This is the body that screws a solenoid cartridge valve into its manifold and carries everything else. Heights are from the manifold face, up positive.

- Manifold: 7/8-14 UNF, tightened to 40 Nm with a 1 in socket. An O-ring 19.18 x 2.46 seals directly under the face.
- Below, a hardened cage screws in by M15 x 1. Its end face, 11.6 to 13.6 across, must seat at -3. Its thread starts at -9.5. Its 15.8 body starts at -11.9 and carries a 1 mm O-ring (groove floor 14.2) at -12.6 to -14.
- Above, a stainless tube, 15.8 outside and 11.5 bore, is joined for good and oil-tight. Its end stands at +2.5.
- An 11.4 armature reaches down through the tube to -1.5.
- The coil, bore 16, rests at +9.5 on a steel end plate, and its flux must pass into this part.
- Oil at 207 bar, up to 100 °C. 10,000 a year.

The part has to conduct flux, take a wrench and survive being joined to stainless, so I use mild steel S235, turned from 25.4 mm hexagon bar. It is lead-free because the tube is furnace-brazed in. Zinc follows the brazing, with the bores masked.

The tube's socket is 7 mm deep with 0.05 mm play. Even with pressure under the whole tube end, 4.1 kN over the 308 mm² between the chamfers is only 13 MPa in the braze.

From below come a 15.85 mm pilot bore, which squeezes the cage's 1 mm ring by about 17%, then the M15 thread with a 2 mm relief, then the ledge. The throat above is 11.7 mm, wide enough for the armature yet leaving the ledge to carry the cage.

Outside, a 19.2 mm neck, 2.5 mm wide, holds the O-ring. The hexagon is 8 mm high with turned corners, and a 22 mm boss on top seats the coil.

CAD program (CadQuery, mm):

```python
"""Adapter. Z = 0 is its lower end, 15.2 mm below the manifold face; Z points up."""

from math import cos, radians, tan
import cadquery as cq

TAN30 = tan(radians(30))
EDGE = 0.3  # broken edges
MOUNT_D = 22.23
CAGE_THREAD_D = 15
RELIEF_W = 2
ADAPTER_L, SHOULDER_Z = 24.7, 15.2
HEX_AF, HEX_H, HEX_CORNER_D = 25.4, 8, 28.4
NECK_D, NECK_W, MOUNT_CHAMFER = 19.2, 2.5, 1.5
COIL_SEAT_D = 22
HEX_BEVEL = (HEX_CORNER_D - HEX_AF) / 2 * TAN30
PILOT_BORE, PILOT_L, CAGE_FLOOR_Z = 15.85, 4.2, 12.2
THROAT_D, SOCKET_L, BRAZE_GAP = 11.7, 7, 0.05  # the cage's whole end face seats on the ledge round the throat
STEM_D = 15.8


def half_section(*corners):
    """A sketch to revolve about Z, from (diameter, height) corners."""
    return cq.Workplane("XZ").polyline([(d / 2, z) for d, z in corners]).close()


def ring_section(inner, outer, z, width):
    return half_section((inner, z), (outer, z), (outer, z + width), (inner, z + width))


hex_top, neck_z = SHOULDER_Z + HEX_H, SHOULDER_Z - NECK_W
socket_d, socket_z = STEM_D + BRAZE_GAP, ADAPTER_L - SOCKET_L

body = half_section(
    (0, 0), (MOUNT_D - 2 * MOUNT_CHAMFER, 0), (MOUNT_D, MOUNT_CHAMFER), (MOUNT_D, neck_z - MOUNT_CHAMFER),
    (NECK_D, neck_z), (NECK_D, SHOULDER_Z), (HEX_CORNER_D - 2 * EDGE, SHOULDER_Z), (HEX_CORNER_D, SHOULDER_Z + EDGE),
    (HEX_CORNER_D, hex_top - HEX_BEVEL), (HEX_AF, hex_top), (COIL_SEAT_D, hex_top),
    (COIL_SEAT_D, ADAPTER_L - EDGE), (COIL_SEAT_D - 2 * EDGE, ADAPTER_L), (0, ADAPTER_L),
).revolve(360, (0, 0, 0), (0, 1, 0))

hexagon = cq.Workplane("XY").polygon(6, HEX_AF / cos(radians(30))).extrude(ADAPTER_L)

bore = half_section(
    (0, 0), (PILOT_BORE + 2 * EDGE, 0), (PILOT_BORE, 3 * EDGE), (PILOT_BORE, PILOT_L), (CAGE_THREAD_D, PILOT_L),
    (CAGE_THREAD_D, CAGE_FLOOR_Z), (THROAT_D, CAGE_FLOOR_Z), (THROAT_D, socket_z), (socket_d, socket_z),
    (socket_d, ADAPTER_L - EDGE), (socket_d + 2 * EDGE, ADAPTER_L), (0, ADAPTER_L),
).revolve(360, (0, 0, 0), (0, 1, 0))

relief = ring_section(
    THROAT_D, CAGE_THREAD_D + EDGE, CAGE_FLOOR_Z - RELIEF_W, RELIEF_W
).revolve(360, (0, 0, 0), (0, 1, 0))

result = body.intersect(hexagon).cut(bore).cut(relief)
```
